- Closes the front of a drone's camera head and holds the windows of its two cameras.
- Datum: centre of the head; Y forward, X across, Z up, mm.
- The rear housing ends at Y = 42. There it is 152 × 120 outside, corner radius 16, wall 2, with M3 threads along Y at X = ±67, Z = ±51.
- Zoom camera: glass window 56 × 2, centred at X = −26, Z = 20.
- Thermal camera: germanium window 30 × 2, centred at X = 36, Z = 9.
- Both lenses end at Y = 59. The zoom camera's is 48 across, the thermal camera's 28.
- The head is balanced on its tilt axis, so weight in front must be low, and nothing may reach beyond Y = 70.
- Drizzle, sun; removed to service the cameras. 100 a year.

This is a light, rounded shell with several depths in it. At 100 a year a mould isn't worth its cost, so it is printed from nylon powder and painted white against the sun.

The shell continues the housing's outline with a 2 mm wall and 16 mm roundings, and ends at Y = 65. Each window lies flush in a seat 2 mm deep, with 0.2 mm for glue all round. Behind it a ledge 2 mm thick holds it, and ends 2 mm in front of the lenses. The ledge is 3.2 mm wide at the zoom window and 1.2 mm at the thermal one, so the clear openings are 50 and 28 mm. The first clears the zoom camera's lens by 1 mm all round, and the second is as wide as the thermal camera's lens. A ledge of 3.2 mm there would cover 2 mm of that lens all round, up to 27% of its area; on the narrow one the window still rests on 1 mm all round. The rims round the seats are 61 and 35 mm across, which leaves 15 mm between them.

Solid columns of 10 mm in the corners take the screws. The heads sink into 6.2 mm recesses and bear on 7.2 mm of nylon, so they don't stand out from the rounded front.

If the shell met the housing face to face, nothing would keep drizzle out of that seam. So a silicone gasket 1 mm thick goes between them, cut to the shape of the shell's rear face, with eyes round the four screws. The shell begins at Y = 42.8, which leaves room for the gasket squeezed to 0.8 mm, and the front stays at Y = 65, within the limit of 70.

The model, in build123d:

```python
"""Camera front."""

from build123d import *

M3_CLEAR = 3.4
CAMERA = (152, 130, 120)
CAMERA_R = 16
CAMERA_WALL = 2
SENSOR_POST = 45
CAMERA_SEAM, CAMERA_SCREWS, CAMERA_BOSS_D = 42, (134, 102), 9
GASKET_T, GASKET_SQUEEZE = 1, 0.2  # silicone, between the housing and this shell
SHELF_Z = SENSOR_POST + CAMERA_WALL - CAMERA[2] / 2  # the sensors stand at this height in the housing
ZOOM, ZOOM_X, ZOOM_WINDOW = (56, 78, 66), -26, 56
THERMAL, THERMAL_X, THERMAL_WINDOW = (44, 46, 44), 36, 30
ZOOM_LEDGE, THERMAL_LEDGE = 3, 1  # what each window rests on, all round; neither ledge covers its lens
WINDOWS = [(ZOOM_X, SHELF_Z + ZOOM[2] / 2, ZOOM_WINDOW, ZOOM_LEDGE), (THERMAL_X, SHELF_Z + THERMAL[2] / 2, THERMAL_WINDOW, THERMAL_LEDGE)]
UP, DOWN = (Align.CENTER, Align.CENTER, Align.MIN), (Align.CENTER, Align.CENTER, Align.MAX)
CUT = Mode.SUBTRACT


def corners(size):
    return [(x * size[0] / 2, y * size[1] / 2) for x in (-1, 1) for y in (-1, 1)]


def facing(origin, way):
    """A place whose Z points that way."""
    return Location(Plane(origin, z_dir=way))


def camera_shell(keep):
    """The white housing on one side of its seam, with the corner bosses that join the two. The sensors look along +Y."""
    seam = Plane.XZ.offset(-CAMERA_SEAM)
    with BuildPart() as outside:
        Box(*CAMERA)
        fillet(outside.edges(), CAMERA_R)
    with BuildPart() as room:
        Box(*[size - 2 * CAMERA_WALL for size in CAMERA])
        fillet(room.edges(), CAMERA_R - CAMERA_WALL)
        with BuildSketch(seam.offset(14)):
            with Locations(*corners(CAMERA_SCREWS)):
                Circle(CAMERA_BOSS_D / 2 + 0.5)
        extrude(amount=-CAMERA[1], mode=CUT)
    with BuildPart() as shell:
        add(outside.part)
        add(room.part, mode=CUT)
        split(bisect_by=seam, keep=keep)
    return shell.part


shell = camera_shell(Keep.BOTTOM)
with BuildPart() as front:
    add(shell)
    split(bisect_by=Plane.XZ.offset(GASKET_SQUEEZE - GASKET_T - CAMERA_SEAM), keep=Keep.BOTTOM)  # room for the gasket
    for x, z, d, ledge in WINDOWS:
        with Locations(facing((x, CAMERA[1] / 2, z), (0, 1, 0))):
            Cylinder(d / 2 + 2.5, 2 * CAMERA_WALL, align=DOWN)
            Cylinder(d / 2 + 0.2, CAMERA_WALL, align=DOWN, mode=CUT)
            Cylinder(d / 2 - ledge, 2 * CAMERA_WALL, align=DOWN, mode=CUT)
    with Locations(*[facing((x, CAMERA_SEAM, z), (0, 1, 0)) for x, z in corners(CAMERA_SCREWS)]):
        Cylinder(M3_CLEAR / 2, CAMERA[1], align=UP, mode=CUT)
        with Locations((0, 0, 8)):
            Cylinder(3.1, CAMERA[1], align=UP, mode=CUT)

result = front.part
```
